This piece joins a walking robot's ankle to a bought shoe. Take the centre of the ankle cross as origin.

The cross is 30 mm long fore and aft. A 10 mm pin leaves it at each end, along the roll axis, and runs in a flanged bush, 12 mm outside and 8 long, with its 1 mm flange toward the cross. The foot rolls 25 degrees each way and should stop at 28, when the cross's flat underside, 10 mm below centre, lands on a 6 mm dowel, 45 long, that lies parallel to the roll axis.

The shoe's flat insole is 50 mm below; inside, it is about 205 x 97 mm. A 12 mm cross shaft, 45 ahead and 5 below, carries a rod's ball 38.5 mm out on each side. One rod can push or pull 2.4 kN.

The whole weight, 547 N, can rest 80 mm ahead. We build 100 a year, and each must fit either shoe.

A flat plate with two upright lugs is a simple milling job in 7075, with one outline that is symmetrical and so fits both shoes.

The plate is 6 mm thick, 193 mm long and about 87 wide. Just ahead of the front lug the weight bends it with 547 N x 25 mm = 13.7 N m, or 27 MPa. Four windows beside the lugs save weight.

The lugs are 20 mm wide, which leaves 4 mm round each bush. The rear one is 12.5 mm thick. The front one runs on for 39 mm to hold the cross shaft as well. One rod's 2.4 kN at 38.5 mm tilts it with 92 N m, and if the other rod pulls as hard while the first pushes, it is 185 N m; at its root, 39 x 20²/6 = 2,590 mm³, that is 71 MPa, far below the 400 MPa and more at which 7075-T6 yields.

The bush bore goes right through the front lug, so the roll pin can be put in from ahead before the shaft. The stop dowel's hole lies 14.7 mm below the roll axis, where the tilted cross meets it at 28 degrees.

The model, in FreeCAD:

```python
"""Foot. A plate with the roll pins' two lugs; the front one runs on to carry the foot shaft."""

import math
import FreeCAD as App
import Part
from FreeCAD import Vector

RIGHT, LEFT = -1, 1  # the robot's own sides, as the sign of x
SIDES = {RIGHT: "right", LEFT: "left"}
ANKLE_Z = 70
RANGE = {"waist": (-70, 70), "hip pitch": (-110, 30), "hip roll": (-20, 45), "hip yaw": (-45, 45), "knee": (0, 130),
         "ankle pitch": (-50, 25), "ankle roll": (-25, 25), "shoulder pitch": (-170, 60), "shoulder roll": (-10, 120),
         "arm yaw": (-90, 90), "elbow": (-120, 0)}
STOP_MARGIN = 3  # hard stops stand this far past a range, so that no cable or linkage ends a joint's travel
PIN_GRIP = 0.02
ANKLE_EAR_T = 8.5
ANKLE_CRANK = 45
CROSS_L = 30
CROSS_H = 20
BUSH_D = 12
BUSH_FLANGE = 1
ANKLE_STOP_D, ANKLE_STOP_L = 6, 45
FOOT_SHAFT = (-ANKLE_CRANK, -5)
FOOT_SHAFT_D = 12
FOOT_LUG_END = FOOT_SHAFT[0] - 10
SOLE_T, FOOT_T, FOOT_LUG_W = 20, 6, 20
FOOT_PLATE = [(14, -119), (33, -104), (44, -68), (36, -5), (35, 56), (16, 74)]  # half of its outline
FOOT_WINDOWS = [(15, 30, -52, -8), (15, 29, 0, 44)]  # lightening
X, Y = Vector(1, 0, 0), Vector(0, 1, 0)


def cos(degrees):
    return math.cos(math.radians(degrees))


def sin(degrees):
    return math.sin(math.radians(degrees))


def both_sides(half):
    """A symmetric outline from its right half."""
    return [*half, *[(-u, v) for u, v in reversed(half)]]


def outline(corners, radius, z):
    """A flat face at height z through corners, all rounded."""
    points = [Vector(u, v, z) for u, v in corners]
    arcs = []
    for before, corner, after in zip([points[-1], *points[:-1]], points, [*points[1:], points[0]]):
        a, b = (before - corner).normalize(), (after - corner).normalize()
        half = a.getAngle(b) / 2
        reach = radius / math.tan(half)
        middle = corner + (a + b).normalize() * (radius / math.sin(half) - radius)
        arcs.append((corner + a * reach, middle, corner + b * reach))
    edges = []
    for arc, following in zip(arcs, [*arcs[1:], arcs[0]]):
        edges.append(Part.Arc(*arc).toShape())
        edges.append(Part.LineSegment(arc[2], following[0]).toShape())
    return Part.Face(Part.Wire(edges))


def panel(u0, u1, v0, v1, radius, z):
    return outline([(u0, v0), (u1, v0), (u1, v1), (u0, v1)], radius, z)


def swing(axis):
    """The middle of a joint's travel from hard stop to hard stop, and half of that travel."""
    low, high = RANGE[axis]
    return (low + high) / 2, (high - low) / 2 + STOP_MARGIN


FOOT_Z = SOLE_T - ANKLE_Z


def ankle_stop(axis, toward):
    """Where the dowel lies on which a flat face of the ankle cross lands at both ends of its swing; toward is +1 above the cross."""
    middle, half = swing(axis)
    reach = (CROSS_H + ANKLE_STOP_D) / 2 / cos(half)
    return round(-toward * reach * sin(middle), 1), round(toward * reach * cos(middle), 1)


ROLL_STOP = ankle_stop("ankle roll", -1)

gap, top = CROSS_L / 2 + BUSH_FLANGE + 0.1, FOOT_Z + FOOT_T


def lug(start, end):
    """A round-topped lug on the plate, between two y coordinates."""
    r = FOOT_LUG_W / 2
    corners = [Vector(-r, start, 0), Vector(-r, start, top), Vector(r, start, top), Vector(r, start, 0)]
    edges = [Part.Arc(corners[3], Vector(0, start, r), corners[0]).toShape()]
    edges += [Part.LineSegment(a, b).toShape() for a, b in zip(corners, corners[1:])]
    return Part.Face(Part.Wire(edges)).extrude(Vector(0, end - start, 0))


foot = outline(both_sides(FOOT_PLATE), 22, FOOT_Z).extrude(Vector(0, 0, FOOT_T))
foot = foot.fuse(lug(gap, gap + ANKLE_EAR_T + 4))
foot = foot.fuse(lug(FOOT_LUG_END, -gap)).removeSplitter()

foot = foot.cut(Part.makeCylinder(BUSH_D / 2, 40 - FOOT_LUG_END, Vector(0, FOOT_LUG_END, 0), Y))
stop_start = -ANKLE_STOP_L / 2 - 2
foot = foot.cut(Part.makeCylinder((ANKLE_STOP_D - PIN_GRIP) / 2, 40 - stop_start,
                                  Vector(ROLL_STOP[0], stop_start, ROLL_STOP[1]), Y))
foot = foot.cut(Part.makeCylinder(FOOT_SHAFT_D / 2, 40, Vector(-20, *FOOT_SHAFT), X))
for side in SIDES:
    for inner, outer, *along in FOOT_WINDOWS:
        u0, u1 = sorted((side * inner, side * outer))
        foot = foot.cut(panel(u0, u1, *along, 6.5, FOOT_Z).extrude(Vector(0, 0, FOOT_T)))

result = foot.removeSplitter()
Part.show(result)
```
